This arm carries a folding quadcopter's motor and swings 120° on a pin in the hull's lug.

Datum: pin axis, x toward the motor, heights from the lug's underside. The cheeks leave 6.3 to 14.2 free. The pin is 3.7 thick, its head at 14. A detent ring, 10 across, lies at 7.6 to 8.4, with keys 2 x 7.2 up to 10.5, turned 30°.

Motor: axis x 71.5, y 3; base at 12.3, reaching 7.7 outward; three M1.6 screws from below on radius 4.5; bell 18.4 across above 16. Three 0.9 mm leads run round the pin into the hull, and on a front arm a 0.8 mm aerial lead above them.

A cover closes the underside at 6.5; its tongue needs a bar at x 5.4 to 6.6, its hooks the motor's floor. On a front arm it also has a leg, with a spigot 16.3 across that reaches up to 10.7 under the motor.

Open, the lug stops the +y side 5.2 to 8 from the pin. Folded, the hull is 6.5 toward -y. Load: 15 N sideways at the motor. 100,000 yearly.

The knock sets the structure: 15 N x 71.6 mm on a stop whose middle is 6.6 mm from the pin makes about 160 N there. The rest is a matter of weight, so the arm is a moulded ABS channel, open below, 9 mm wide with 1.1 mm walls.

Beside the stop a cored buttress joins the wall to the hub, a 0.9 mm spar runs out to x 20, and the back over the root is 1.6 mm thick from the pin outward, 1.1 mm behind it. Beyond the spar, diagonal ribs keep the open channel from twisting. They end 3.2 mm above the rim, so the leads pass under them.

The root is 12.4 mm across and 7.5 mm high, 0.2 mm clear of each cheek. Its underside has the ring's seat and keyways. A window of 110° lets the leads out without an edge meeting them as the arm folds. The motor's cup is 18.6 mm across, which just passes the hull when folded. Its floor has holes for screws, leads and hooks.

CAD program (build123d, mm):

```python
"""Arm A."""

import math
from functools import cache
from build123d import *

WALL = 1.1
SLIM = 0.9
DRAFT, PIN_DRAFT, SHUT_OFF = 0.8, 0.75, 2.2
COVE, RIB_COVE = 0.5, 0.3  # inside corners of the bays between the ribs, and of the motor's cup
PILOT = 1.1
SWEEP = 30
FOLD = 120
ROOT_Z0 = 6.5
ROOT_Z1 = 14
HUB_BORE = 3.75
RING_Z1 = 8.4
RING_ANGLE = FOLD / 2 - SWEEP
KEY_W = 2
KEY_TOP = 10.6
ARM_HALF, ARM_TOP, ROOT_R, HUB_R, ARM_BLEND, ARM_EDGE = 4.5, 15.3, 6.2, 3.6, 10, 0.9
MOTOR_AT, CUP_R, CUP_TOP, CUP_FLOOR = (71.5, 3), 9.3, 15.7, 12.3
WINDOW_ANGLE, WINDOW_SPAN, WINDOW_TOP = 193, 110, 12.7
BAR_X0 = 5.4
BAR_X1 = 6.6
BAR_TOP = ROOT_Z0 + 1.7
TONGUE = (-1.1, 0.55)
SPAR_Y = 0.75
SPAR_END = 20
BUTTRESS_END, BUTTRESS_CORES, ROOT_BACK_Z = 8.8, [(6.9, 2.5), (3.7, 3)], 12.4
LATTICE_X, LATTICE_PITCH, LATTICE_BAYS, LATTICE_Z = 26, 8, 4, 9.7
HOOKS = [(0, 7.1, 0), (90, 6.7, 1.7)]
HOOK_W = 3
MOTOR_SCREW_R, MOTOR_SCREW_ANGLES, M16 = 4.5, (60, 180, 300), 1.6


def tan(angle):
    return math.tan(math.radians(angle))


def polar(radius, angle, centre=(0, 0)):
    return centre[0] + radius * math.cos(math.radians(angle)), centre[1] + radius * math.sin(math.radians(angle))


def rect(x0, x1, y0, y1, radius=0):
    return [(x0, y0, radius), (x1, y0, radius), (x1, y1, radius), (x0, y1, radius)]


def inset(corners, by):
    """Corners (x, y) or (x, y, radius) of the outline that lies so far inside the given one."""
    points = [Vector(c[0], c[1]) for c in corners]
    way = math.copysign(1, sum(a.cross(b).Z for a, b in zip(points, points[1:] + points[:1])))
    moved = []
    for k, corner in enumerate(corners):
        before, after = (points[k] - points[k - 1]).normalized(), (points[(k + 1) % len(points)] - points[k]).normalized()
        at = points[k] + Vector(0, 0, way).cross(before + after) * (by / (1 + before.dot(after)))
        radius = corner[2] if len(corner) > 2 else 0
        moved.append((at.X, at.Y, radius and max(radius - math.copysign(1, before.cross(after).Z * way) * by, 0.4)))
    return moved


def outline(corners):
    clockwise = sum(a[0] * b[1] - a[1] * b[0] for a, b in zip(corners, [*corners[1:], corners[0]])) < 0
    face = Face(Wire.make_polygon([c[:2] for c in corners[::-1 if clockwise else 1]]))
    for x, y, *radius in corners:
        if radius and radius[0]:
            face = face.fillet_2d(radius[0], [face.vertices().sort_by_distance((x, y, 0))[0]])
    return face


def laid(solid, start, end, along):
    """A solid that stands on z = 0, laid from start toward end along an axis. Across x it reads (y, z), across y (x, z)."""
    plane, way = {"x": (Plane.YZ, 1), "y": (Plane.XZ, -1), "z": (Plane.XY, 1)}[along]
    return (solid if (end - start) * way > 0 else solid.mirror(Plane.XY)).moved(Location(plane.offset(start * way)))


def prism(shape, start, end, draft=DRAFT, along="z"):
    """An outline drawn out from start, narrowing toward end."""
    face = shape if isinstance(shape, Face) else outline(shape)
    face, way = face if face.normal_at().Z > 0 else -face, Vector(0, 0, abs(end - start))
    return laid(Solid.extrude_taper(face, way, draft) if draft else Solid.extrude(face, way), start, end, along)


def rod(at, d, start, end, draft=0, along="z"):
    """A round of diameter d at start, narrowing toward end."""
    length = abs(end - start)
    solid = Solid.make_cone(d / 2, d / 2 - length * tan(draft), length) if draft else Solid.make_cylinder(d / 2, length)
    return laid(solid.moved(Pos(*at)), start, end, along)


def boss(at, d, tip, root, along="z"):
    """A round of diameter d at its tip, with draft toward its root."""
    return rod(at, d, tip, root, -PIN_DRAFT, along)


def rib(corners, tip, root, along="z"):
    """An outline at its tip, with draft toward its root."""
    return prism(inset(corners, -abs(tip - root) * tan(PIN_DRAFT)), root, tip, PIN_DRAFT, along)


def block(x0, x1, y0, y1, z0, z1):
    return Solid.make_box(x1 - x0, y1 - y0, z1 - z0, Plane((x0, y0, z0)))


def sharp_edges(solid, inside=False):
    """A solid's sharp edges: those that stand out, or those of its inside corners."""
    sides, found = {}, ShapeList()
    for face in solid.faces():
        for edge in face.edges():
            sides.setdefault(edge, []).append((face, edge))
    for edge, meeting in sides.items():
        if len(meeting) == 2 and edge.length > 1e-3:
            (first, along), (second, _) = meeting
            turn = first.normal_at(edge @ 0.5).cross(second.normal_at(edge @ 0.5)).dot(along % 0.5)
            if (-turn if inside else turn) > 0.5:
                found.append(edge)
    return found


def coved(room, where, radius=COVE):
    """A room with those edges rounded whose middles lie where given: the piece that it is cut from gets fillets in its corners."""
    return room.fillet(radius, sharp_edges(room).filter_by(lambda edge: where(edge @ 0.5)))


def turned(solid, angle, at=(0, 0)):
    return solid.moved(Pos(*at) * Rot(0, 0, angle))


@cache
def arm_plan(wall=0.0, root=True):
    with BuildSketch() as plan:
        with Locations((MOTOR_AT[0] / 2, 0)):
            Rectangle(MOTOR_AT[0], 2 * (ARM_HALF - wall))
        with Locations(MOTOR_AT):
            Circle(CUP_R - wall)
        fillet(plan.vertices().filter_by_position(Axis.X, MOTOR_AT[0] - CUP_R - 1, MOTOR_AT[0] - 1), ARM_BLEND + wall)
        if root:
            Circle(ROOT_R - wall)
    return plan.face()


def relief_edge(wall):
    return [(16 + wall, -9), (7.6 + wall, 9)]


def root_relief(wall=0.0):
    """The step in the arm's back that passes under the upper cheek."""
    return prism([(-10, -9), *relief_edge(wall), (-10, 9)], ROOT_Z1 - wall, 20, 0)


def arm_room(wall):
    well = rod(MOTOR_AT, 2 * (CUP_R - WALL + wall) - 0.3, CUP_FLOOR - wall, 20, -DRAFT)
    return prism(arm_plan(wall), ROOT_Z0, ARM_TOP - wall).cut(root_relief(wall), well)


def arm_hollow():
    """The arm's room, less its hub and ribs; from the pin outward, the bays between them have fillets."""
    # A spar, a cored buttress and a thicker back carry the stop's force, 160 N for 15 N at the motor, to the hub.
    # The spar runs on as diagonal ribs, which keep the open channel from twisting; the leads run under them.
    middle, reach = SPAR_Y + SLIM / 2, ARM_HALF - WALL + 0.2
    spar = [(2.5, middle), (SPAR_END - 0.5, middle)]
    diagonals = [(LATTICE_X + k * LATTICE_PITCH, (-1) ** k * reach) for k in range(LATTICE_BAYS + 1)]
    diagonals[-1] = diagonals[-1][0] + LATTICE_PITCH / 4, 1.5 * reach  # on into the wall, where it curves away
    left, right = ([*((x, y + side * SLIM / 2) for x, y in spar), *((x, y + side * 0.6) for x, y in diagonals)] for side in (1, -1))
    web = rib([*right, *left[::-1]], ROOT_Z0, ARM_TOP).cut(block(SPAR_END, MOTOR_AT[0], -9, 9, 0, LATTICE_Z))
    room = arm_room(WALL).cut(web, boss((0, 0), 2 * HUB_R, RING_Z1, ROOT_Z1), prism([(-1, -9), *relief_edge(WALL), (-1, 9)], ROOT_BACK_Z, ROOT_Z1, 0),
                              *(rib(rect(*sizes), ROOT_Z0, ARM_TOP) for sizes in ((2.6, BUTTRESS_END, SPAR_Y + 0.5, ROOT_R), (-SLIM / 2, SLIM / 2, 3, ROOT_R))))
    channel = block(-10, 90, -20, 20, 0, LATTICE_Z)
    return (room & channel).fuse(*(coved(bay, lambda at: at.Z > LATTICE_Z + 0.1 and at.X > 0.2) for bay in room.cut(channel).solids())).clean()


def root_window(reach=ROOT_R + 1):
    """The leads' way out of the root: so wide that its edges never meet them as the arm folds."""
    corners = [(0, 0), polar(2 * reach, -WINDOW_SPAN / 2), polar(2 * reach, WINDOW_SPAN / 2)]
    return turned(prism(corners, RING_Z1, WINDOW_TOP, 0).cut(rod((0, 0), 2 * (ROOT_R - WALL) - 0.4, 0, 20)), WINDOW_ANGLE)


def bar_window():
    """Steel reaches the cover's catch bar through the arm's back, under the cheek."""
    tip, low, high = TONGUE[0] - 0.1, BAR_TOP, ROOT_Z1 + 1
    lean = (high - low) * tan(SHUT_OFF)
    along = prism([(BAR_X0, low), (BAR_X1, low), (BAR_X1 + lean, high), (BAR_X0 - lean, high)], -9, 9, 0, "y")
    return along & prism([(tip, low), (SPAR_Y + 0.03, low), (SPAR_Y + 0.03 + lean / 2, high), (tip - lean, high)], 0, 9, 0, "x")


def ring_keys(grow=0.0):
    return prism(rect(-KEY_W / 2 - grow, KEY_W / 2 + grow, -HUB_R - 3 * grow, HUB_R + 3 * grow), RING_Z1, KEY_TOP - 0.1 + 5 * grow, 0)


@cache
def make_arm_a():
    """Front right and rear left."""
    plan = arm_plan()
    with BuildPart() as arm:
        with BuildSketch(Plane.XY.offset(ROOT_Z0)):
            add(plan)
        extrude(amount=ARM_TOP - ROOT_Z0, taper=DRAFT)
        fillet(arm.edges().group_by(Axis.Z)[-1], ARM_EDGE)
        with BuildSketch(Plane.XY.offset(ARM_TOP - ARM_EDGE - 0.2)):  # the cup's rim
            with Locations(MOTOR_AT):
                Circle(CUP_R - 0.15)
        extrude(amount=CUP_TOP - ARM_TOP + ARM_EDGE + 0.2, taper=DRAFT)
        well = coved(rod(MOTOR_AT, 2 * (CUP_R - WALL) - 0.3, CUP_FLOOR, 20, -DRAFT), lambda at: at.Z < CUP_TOP, RIB_COVE)
        add([root_relief(), well, arm_hollow()], mode=Mode.SUBTRACT)
        add([root_window(), *[rod(at, PILOT, ROOT_BACK_Z, ROOT_Z0 - 0.5, -PIN_DRAFT) for at in BUTTRESS_CORES]], mode=Mode.SUBTRACT)
        add(block(BAR_X0, BAR_X1, TONGUE[0] - 0.1, SPAR_Y + 0.5, ROOT_Z0, BAR_TOP))  # bar that holds the cover's tongue
        add(rod(MOTOR_AT, 2 * (CUP_R - WALL + RIB_COVE), ROOT_Z0, ROOT_Z0 + 1, 45), mode=Mode.SUBTRACT)  # lead-in for the leg's spigot, which clears its fillet
        # The hinge pin's bore, and the detent ring's seat with its keyways
        add([bar_window(), rod((0, 0), 2 * (ROOT_R - WALL), ROOT_Z0, RING_Z1, DRAFT), turned(ring_keys(0.02), RING_ANGLE),
             *[rod((0, 0), HUB_BORE, KEY_TOP, end, -PIN_DRAFT) for end in (ROOT_Z0, ROOT_Z1)], rod((0, 0), HUB_BORE, ROOT_Z1 - 0.4, ROOT_Z1 + 0.1, -45)], mode=Mode.SUBTRACT)
        # The motor's screws, its shaft's clip, its leads and the cover's hooks pass the cup's floor
        floor = (CUP_FLOOR - WALL - 0.1, CUP_FLOOR + 0.1)
        add([*[rod(polar(MOTOR_SCREW_R, angle, MOTOR_AT), M16 + 0.2, *floor) for angle in MOTOR_SCREW_ANGLES], rod(MOTOR_AT, 4, *floor),
             turned(prism(rect(4.2, 7.5, -2.1, 2.1, 0.8), *floor, 0), 240, MOTOR_AT),
             *[turned(block(r - 2, r + 0.05, v - HOOK_W / 2 - 0.3, v + HOOK_W / 2 + 0.3, *floor), angle, MOTOR_AT) for angle, r, v in HOOKS]], mode=Mode.SUBTRACT)
    return arm.part


result = make_arm_a()
```
